- Threaded filling neck for a drone's 10 L spray tank, joined to it for good and leak-tight. 400 a year.
- Datum: the tank's flat top face, z up.
- Tank: HDPE, 3.6 mm wall, with an 86 mm hole. The face is flat out to 51 mm radius.
- Cap: M90 x 4 inside thread from z = 9.2 to 19.3; its lower rim is at z = 7.7. Its gasket, 76 to 86.2 mm in diameter and pressed into a recess 85.4 mm wide in the cap, must seal at z = 25.
- Strainer: a basket 76.8 mm across hangs in the neck from a flange 80.4 mm across and 1 mm thick. It lifts out for cleaning.
- Liquid is poured from a can. Farm chemicals, sun.
- Moulded threads aren't available.

The neck has to weld to an HDPE tank, so it is HDPE too, turned from thick tube with its thread cut on the lathe. Spin welding suits a round part and needs no glue, which hardly holds on polyethylene.

A flange 100 mm across and 3 mm thick gives the weld its face. It ends at 50 mm radius, just inside the tank's flat, and stays 4.7 mm below the cap's rim. A pilot, 0.2 mm smaller than the hole and 3 mm deep, centres the neck while it spins.

The bore is 78 mm, so the basket drops through with 1.2 mm to spare, and the wall is 6 mm before the thread is cut. At the mouth a seat 81 mm wide and 1.2 mm deep takes the strainer's flange, which lies 0.2 mm below the rim. The gasket therefore seals on the neck itself, whether the strainer is in or not. The cap's recess backs it out to 85.4 mm, so the ring that it seals on is 2.2 mm wide, and about 2 mm where the thread, 85.1 mm across its root, runs out through the rim.

CAD program (FreeCAD, mm):

```python
"""Filler neck."""

import FreeCAD as App
import Part
from FreeCAD import Vector


def spin(corners):
    """Revolves the half section (r, z) about z."""
    points = [Vector(r, 0, z) for r, z in corners]
    face = Part.Face(Part.makePolygon(points + points[:1]))
    return face.revolve(Vector(0, 0, 0), Vector(0, 0, 1), 360)


NECK_TOP = 309
SPOUT_D = 90
SPOUT_TOP = 334
SPOUT_BORE = 78
FILLER_OPENING = 86
STRAINER_SEAT = (81, 1.2)
NECK_FLANGE, NECK_FLANGE_T, NECK_PILOT = 5, 3, 3
FILLER_NECK = (SPOUT_D, FILLER_OPENING, SPOUT_TOP - NECK_TOP, SPOUT_BORE, STRAINER_SEAT)


def neck_outside(d, opening, height):
    """A neck from its mouth to its pilot; z = 0 is the face that is welded to the tank."""
    return [
        (d / 2 - 1, height),
        (d / 2, height - 1),
        (d / 2, NECK_FLANGE_T),
        (d / 2 + NECK_FLANGE, NECK_FLANGE_T),
        (d / 2 + NECK_FLANGE, 0),
        (opening / 2 - 0.1, 0),
        (opening / 2 - 0.1, -NECK_PILOT),
    ]


def neck_mouth(height, bore, seat):
    """The bore's upper end, with a seat (diameter, depth)."""
    return [(seat[0] / 2, height), (seat[0] / 2, height - seat[1]), (bore / 2, height - seat[1])]


def welded_neck(d, opening, height, bore, seat):
    return spin([*neck_mouth(height, bore, seat)[::-1], *neck_outside(d, opening, height), (bore / 2, -NECK_PILOT)])


result = welded_neck(*FILLER_NECK)
Part.show(result)
```
